Job: at the tail of a robot cart, join the right half of a floating bumper skirt to the left half, and press a contact pad when someone pushes the tail.

Positions are x from the cart's rear, y from the centreline (right is negative), z from the floor.
- Right skirt: 4 mm ABS, curved, surface supplied. On the centreline its inside lies at about z 52 at x 166 and z 31 at x 248.
- Left half's tongue: 18 x 48, 4 thick, top at z 37, centred on x 248, y 0. Two 4.2 x 13 tapping screws come up through it at y ±14. Their heads and the driver pass through a 9 mm hole in the skirt's floor under each, which must stay open.
- Contact pad: 24 across, domed, fixed to the frame; its tip is at x 174, y −14, z 68. It needs 1.5 of free travel.
- Push: up to 200 N.
- 10 a year; floor dirt and damp.

Two jobs meet within 100 mm of skirt, so one printed PA12 piece does both. Its underside follows the skirt's curve and is bonded to it; the wall is about 5 mm.

The lap lies on top of the left half's tongue and is 11 mm thick. A 13 mm screw that first passes 4 mm of tongue bites 9 mm deep, without coming out at the top. The pilot holes are 3.4.

The pad sits well above the skirt's floor, so a lug rises to meet it. Its front face is at x 172.5, which leaves the 1.5 mm of travel. It is 24 wide, like the pad, and 12 thick. With 200 N acting 16 mm above its root, the stress is 3,200/(24 × 12²/6) = 5.6 MPa, low for PA12. A stiff lug matters more than a strong one here: if it bent, the pad would close late.

The part in build123d (millimetres):

```python
"""Tail strap right. Its lug faces the low pad."""

import math
from functools import cache
from build123d import *

CLEARANCE = 25
SIDES = (1, -1)  # left, right
BOND = 0.18  # a third of this, upward and forward, is left under the strap for adhesive
CLEAR = {3: 3.4, 4: 4.5, 5: 5.5, 6: 6.6, 8: 9}  # clearance holes
BOW = 11  # every nose is bowed by this angle to each side
SKIRT_WALL, COVER_WALL = 4, 3
HULL = [  # z, tail, nose, half width, tail corner, nose corner, bow of the tail, which is its draft
    (21, 329, 925, 110, 22, 40, 14), (CLEARANCE, 299, 961, 160, 30, 62, 14), (29, 267, 991, 215, 42, 95, 12), (36, 227, 1016, 252, 52, 125, 8),
    (53, 173, 1053, 285, 58, 152, 4.5), (75, 137, 1083, 302, 54, 172, 3), (105, 125, 1112, 317, 42, 186, 3), (145, 141, 1138, 330, 34, 197, 4),
    (185, 156, 1157, 337, 32, 203, 4), (222, 173, 1170, 340, 32, 205, 4), (255, 189, 1163, 340, 32, 205, 4), (288, 205, 1163, 340, 32, 205, 4),
    (303, 214, 1159, 336, 32, 201, 4), (312, 224, 1150, 327, 30, 192, 4), (326, 242, 1134, 311, 26, 176, 4)]
SEAM = 0.6
TAIL_X = 187
STRAP_T = 4
TAIL_LAPS = [(248, 37)]
LAP_SIZE, LAP_ROOT, LAP_T, LAP_SCREWS = (18, 48), 11, (4, 11), [side * 14 for side in SIDES]  # thickness of the lower and the upper
PROP_D = 24
PAD_H = 10
PAD_GAP = 1.5
LOW_PAD_AT = (-14, 68)


def tan(degrees):
    return math.tan(math.radians(degrees))


def outline(points):
    """A polygon; a point's third number rounds that corner."""
    with BuildSketch() as sketch:
        Polygon(*[p[:2] for p in points], align=None)
        for p in points:
            if len(p) > 2 and p[2]:
                fillet(sketch.vertices().sort_by_distance((p[0], p[1], 0))[0], p[2])
    return sketch.face()


def oblong(x0, x1, y0, y1, r=0):
    return [(x0, y0, r), (x1, y0, r), (x1, y1, r), (x0, y1, r)]


def both_sides(half):
    """An outline from its left half."""
    return half + [(p[0], -p[1], *p[2:]) for p in half[::-1] if p[1]]


def plan(tail, nose, half, tail_r, nose_r, bow=BOW, tail_bow=0):
    """The cart's plan shape: straight sides, round corners and a bowed nose."""
    bow_r = 0.88 * (half / math.cos(math.radians(bow)) - nose_r * tan(45 - bow / 2)) / tan(bow)
    tip = nose + bow_r * (1 / math.cos(math.radians(bow)) - 1)
    return both_sides([(tip, 0, bow_r), (tip - half * tan(bow), half, nose_r), (tail, half, tail_r)] + [(tail - half * tan(tail_bow), 0, half)] * bool(tail_bow))


def prism(points, plane, start, end):
    with BuildPart() as part:
        extrude(plane.offset(start) * outline(points), amount=end - start, dir=plane.z_dir)
    return part.part


def upright(points, z0, z1):
    """From an outline in x, y."""
    return prism(points, Plane.XY, z0, z1)


def block(x0, x1, y0, y1, z0, z1, r=0):
    return upright(oblong(x0, x1, y0, y1, r), z0, z1)


def rods(places, way, d, length, mode=Mode.ADD):
    with Locations(*[Plane(p, z_dir=way) for p in places]):
        Cylinder(d / 2, length, align=(Align.CENTER, Align.CENTER, Align.MIN), mode=mode)


def holes(places, way, d, depth):
    rods(places, way, d, depth, Mode.SUBTRACT)


def even(rows, count):
    """Rows at even steps, on curves that pass through the given ones and never overshoot them."""
    steps = [math.hypot(b[0] - a[0], max(abs(v - u) for u, v in zip(a[1:4], b[1:4]))) for a, b in zip(rows, rows[1:])]
    rates = [[(v - u) / h for u, v in zip(a, b)] for a, b, h in zip(rows, rows[1:], steps)]
    slopes = [rates[0], *([2 * p * q / (p + q) if p * q > 0 else 0 for p, q in zip(a, b)] for a, b in zip(rates, rates[1:])), rates[-1]]
    out = []
    for i in range(count):
        s, k = i * sum(steps) / (count - 1), 0
        while k < len(steps) - 1 and s > steps[k]:
            s, k = s - steps[k], k + 1
        t, h = s / steps[k], steps[k]
        out.append([(1 + 2 * t) * (1 - t) ** 2 * a + t * (1 - t) ** 2 * h * p + t * t * (3 - 2 * t) * b + t * t * (t - 1) * h * q
                    for a, b, p, q in zip(rows[k], rows[k + 1], slopes[k], slopes[k + 1])])
    return out


def lofted(levels, ruled=False):
    """A solid through (z, outline) levels."""
    return Solid.make_loft([Plane.XY.offset(z) * outline(points).outer_wire() for z, points in levels], ruled)


def sculpted(rows, section, count, wall=0):
    """A smooth solid through the rows, each (z, sizes for section); with a wall, the room that it leaves inside."""
    fine = [(z, section(*row)) for z, *row in even(rows, 16 * (count - 1) + 1)]
    if not wall:
        return lofted(fine[::16])
    girth = lambda points: sum(math.dist(a[:2], b[:2]) for a, b in zip(points, points[1:] + points[:1])) / 8
    levels = []
    for k in range(0, len(fine), 16):
        (za, a), (zb, b) = fine[max(k - 1, 0)], fine[min(k + 1, len(fine) - 1)]
        lift = 1 if k == 0 else -1 if k == len(fine) - 1 else math.sin(math.atan2(girth(b) - girth(a), zb - za))
        z = fine[k][0] + wall * lift
        near = [(math.sqrt(max(wall ** 2 - (h - z) ** 2, 0)), points) for h, points in fine if abs(h - z) < wall + 1e-6]
        points, inner = near[len(near) // 2][1], []
        for i, p in enumerate(points):
            before, here, after = (Vector(points[j % len(points)][:2]) for j in (i - 1, i, i + 1))
            m, n = (way.normalized().cross(Vector(0, 0, 1)) for way in (here - before, after - here))
            mid = (m + n).normalized()
            bulge = 1 / mid.dot(m) - 1
            reach = lambda way, cut=0: min(way.dot(Vector(q[i][:2])) - cut * q[i][2] - w for w, q in near)
            corner = (n * reach(m) - m * reach(n)).cross(Vector(0, 0, 1)) / m.cross(n).Z
            inner.append((corner.X, corner.Y, (mid.dot(corner) - reach(mid, bulge)) / bulge))
        levels.append((z, inner))
    return lofted(levels)


def mirrored(shape):
    with BuildPart() as part:
        add(shape.mirror(Plane.XZ))
    return part.part


@cache
def hull(wall=0):
    return sculpted(HULL, lambda *row: plan(*row[:5], tail_bow=row[5]), 29, wall)


def inside_skirt(way, depth=BOND / 3):
    """The room in the skirt, drawn up from the belly and back from the nose (way 1) or the tail (way -1)."""
    return hull(SKIRT_WALL).moved(Pos(-way * depth, 0, depth))


def strap(way, reach, laps, side):
    """Lines the left skirt's end within a reach. Its laps cross the seam: under those of the other side (side 1), or over them."""
    half = LAP_SIZE[1] / 2
    levels = lambda z: (z - LAP_T[0], z) if side > 0 else (z, z + LAP_T[1])
    with BuildPart() as part:
        add(reach & inside_skirt(way))
        add(inside_skirt(way, STRAP_T), mode=Mode.SUBTRACT)
        for x, z in laps:
            root = x + way * LAP_ROOT
            add(block(root, root + way * 30, SEAM / 2, half, z - 8, levels(z)[1]) & inside_skirt(way, 1))
            add(block(x, root + way, SEAM / 2, half, *levels(z)))
            add(upright(centred((x, 0), LAP_SIZE, r=4), *levels(z)))
            holes([(x, y, levels(z)[0]) for y in LAP_SCREWS], (0, 0, 1), CLEAR[4] if side > 0 else 3.4, max(LAP_T))
    return part.part


def tail_strap(side):
    return strap(-1, upright(oblong(150, TAIL_LAPS[0][0] - LAP_ROOT, SEAM / 2, 50), 20, 80), TAIL_LAPS, side)


def centred(middle, size, grow=0, r=6):
    return oblong(middle[0] - size[0] / 2 - grow, middle[0] + size[0] / 2 + grow, middle[1] - size[1] / 2 - grow, middle[1] + size[1] / 2 + grow, r + grow)


(y, z), face = LOW_PAD_AT, TAIL_X - COVER_WALL - PAD_H - PAD_GAP
with BuildPart() as part:
    add(mirrored(tail_strap(-1)))
    add(block(face - 12, face, y - PROP_D / 2, y + PROP_D / 2, 20, z + 8, 2) & inside_skirt(-1, 1))

result = part.part
```
